Inside a solar module's potted junction box, one flat conductor joins a lead-out, a bypass diode and the output cable, and draws heat from the diode.

Datum: its centre, on the seat plane; y toward the cable.

- Two plastic posts, 2.5 mm in diameter, at y = ±10 mm; their heads are melted over it.
- The lead-out, 8 mm wide, rises at y = -30 mm and is folded on for soldering.
- The cable's 4 mm² conductor arrives 2 mm above the seat plane and is resistance-welded at y = 21 mm; the lower electrode comes from beneath.
- The diode is soldered underneath, across to the next terminal, whose edge is at x = 16 mm. The soldered row may be 0.5 mm out along x.
- Box walls: x = -16.3 mm, y = 32.8 mm.
- 9.4 A; up to 4.2 W from the diode; up to 85 °C outside.
- Potting is poured from above; air must escape.
- 600,000 a year.

The diode's heat decides the size. Tinned ETP copper spreads it well, so the plate fills the room it has: 26 x 52 mm, leaving 3 mm to the next terminal. At 0.5 mm thick it has about 11 mm² across the post slots, under 1 A/mm². Its narrowest section is the sloping wall round the weld pad, 0.35 mm thick and broken by a 1.5 mm vent: about 5.5 mm², still under 2 A/mm² and for less than 1 mm of the way, so the current asks for nothing more.

A flat part with holes and one raised spot suits a progressive stamping die.

The post slots measure 3.6 x 2.8 mm. On 2.5 mm posts this gives ±0.55 mm along the soldered row, which takes up its error, and only ±0.15 mm across it.

At y = 21 mm a 3 x 6 mm pad is embossed 0.5 mm upward. It meets the conductor 1 mm below its axis and concentrates the weld current. The plain end takes 8 mm of folded lead-out. A 3 mm hole in the middle lets air out from under the plate as the potting rises. It does not reach the hollow under the weld pad, which would trap about 11 mm³ of air, so the pad has a 1.5 mm vent of its own at x = 0, y = 18 mm, half in its end slope, where the strands cannot close it.

The model, in CadQuery:

```python
"""Outer terminal. The cable's compacted strands lie along the raised pad and are resistance-welded to it."""

import cadquery as cq

TERMINAL_W = 26
TERMINAL_L = 52
TERMINAL_T = 0.5
TERMINAL_R = 1
PILOT_D = 3
WELD_Y = 21
WELD_PAD = (3, 6)
WELD_H = 0.5
VENT_D = 1.5  # lets air out of the hollow under the pad; half in the end slope, where the strands cannot close it
POST_Y = 10
POST_SLOT = (3.6, 2.8)


def make_inner_terminal():
    """The plain plate, which is also the inner terminal: a heat spreader, with the lead-out soldered on top at its -y end; air leaves the potting by the round hole."""
    return (
        cq.Workplane("XY")
        .box(TERMINAL_W, TERMINAL_L, TERMINAL_T, centered=(True, True, False))
        .edges("|Z")
        .fillet(TERMINAL_R)
        .faces(">Z")
        .workplane()
        .hole(PILOT_D)
        .pushPoints([(0, -POST_Y), (0, POST_Y)])
        .slot2D(*POST_SLOT)
        .cutThruAll()
    )


pad_outline = (
    cq.Sketch()
    .rect(*(size + 2 * WELD_H for size in WELD_PAD))
    .vertices()
    .fillet(TERMINAL_R + WELD_H)
    .reset()
)
pad = cq.Workplane("XY").placeSketch(pad_outline).extrude(WELD_H, taper=45)
vent = (
    cq.Workplane("XY")
    .center(0, WELD_Y - WELD_PAD[1] / 2)
    .circle(VENT_D / 2)
    .extrude(2 * (TERMINAL_T + WELD_H), both=True)
)

result = (
    make_inner_terminal()
    .union(pad.translate((0, WELD_Y, TERMINAL_T)))
    .cut(pad.translate((0, WELD_Y, 0)))
    .cut(vent)
)
```
